One rear door of a candy kiosk is a folded steel frame, 380 x 511.4 mm, and needs its window. The door has a slide bolt but no lock.

Datum: the door's centre, seen from inside, with the bolt's edge at +x and +y pointing down.

- The frame's opening is 328 x 459.4 mm. Its flanges leave 377 x 508.4 mm inside.
- M4 weld studs (ISO 13918 PT), 12 mm long, stand at x = ±174 with y = 0 and ±150, and at y = ±239.7 with x = ±100. Each has a collar at its foot, 5.5 mm across and about 1 mm high. Strips 1.5 mm thick and nuts 3.2 mm high follow on them.
- The bolt's case fills the lower corner at +x, up to 14 mm in from the door's side edge and 82 mm up from its lower edge.
- It is used at 10 to 35 °C, above food, and wiped daily.
- 300 a year.

Above food a pane must not splinter, so acrylic is safer than glass. A laser cuts it with all its holes and leaves a clear edge that needs no polishing.

It measures 370 x 501.4 mm. That overlaps the opening by 21 mm on every side and stays 3.5 mm clear of the flanges. At 4 mm thick, with strip and nut, it takes 8.7 mm of the 12 mm studs.

Acrylic grows more than steel, by about 0.06 mm per metre and kelvin. Over the 260 mm from the centre to the farthest studs, 25 K makes 0.39 mm. Holes of 6 mm would leave 1 mm of play round the thread but only 0.25 mm round the collar, so the pane could bind on the collars and crack. The ten stud holes are therefore 7.5 mm, which gives 1 mm round the collar.

The corner by the bolt is cut away to 16 mm from the door's side edge and 85 mm from its lower edge, so the case has 2 to 3 mm of room.

CAD program (CadQuery, mm):

```python
"""Plain rear pane."""

import cadquery as cq


def corners(w, h):
    """The corners of a rectangle; its two ends if one side is 0."""
    return list(dict.fromkeys((i * w / 2, j * h / 2) for i in (-1, 1) for j in (-1, 1)))


def middle(span):
    return (span[0] + span[1]) / 2


def size(span):
    return span[1] - span[0]


POST_X = 385
GLAZED_GAP_Z = (835, 1350)
HINGE_GAP, DOOR_SINK, DOOR_TOP_GAP = 3.5, 1.6, 2
REAR_DOOR_W = POST_X - HINGE_GAP - 1.5
door_height = lambda gap: size(gap) - DOOR_SINK - DOOR_TOP_GAP
GLAZED_DOOR = (REAR_DOOR_W, door_height(GLAZED_GAP_Z))
PANE_T = 4
PANE_INSET = 5
STUD_INSET = 16
# (length, studs)
LONG_STRIP = (340, (-150, 0, 150))
SHORT_STRIP = (250, (-100, 100))
BOLT_BODY = 70


def rounded_block(xs, ys, r):
    return (
        cq.Workplane("XY", origin=(middle(xs), middle(ys), 0))
        .box(size(xs), size(ys), PANE_T, centered=(True, True, False))
        .edges("|Z")
        .fillet(r)
    )


def door_strips(w, h):
    """(strip, x, y, angle) of the four strips that hold a door's pane."""
    return [(LONG_STRIP, x, y, 90) for x, y in corners(w - 2 * STUD_INSET, 0)] + [(SHORT_STRIP, x, y, 0) for x, y in corners(0, h - 2 * STUD_INSET)]


def strip_studs(strips):
    return [(x, y + s) if angle else (x + s, y) for (length, studs), x, y, angle in strips for s in studs]


def pane(w, h, strips):
    return (
        rounded_block((-w / 2, w / 2), (-h / 2, h / 2), 12)
        .faces(">Z")
        .workplane(origin=(0, 0, PANE_T))
        .pushPoints(strip_studs(strips))
        .hole(2 * 3.75)  # 1 mm of play round a stud's 5.5 mm collar, for the pane's growth
    )


def door_pane(w, h):
    return pane(w - 2 * PANE_INSET, h - 2 * PANE_INSET, door_strips(w, h))


x, y = GLAZED_DOOR[0] / 2, GLAZED_DOOR[1] / 2
glass = door_pane(*GLAZED_DOOR).cut(
    rounded_block((x - 16, x + 10), (y - BOLT_BODY - 15, y + 10), 3)  # room for the bolt
)

result = glass
```
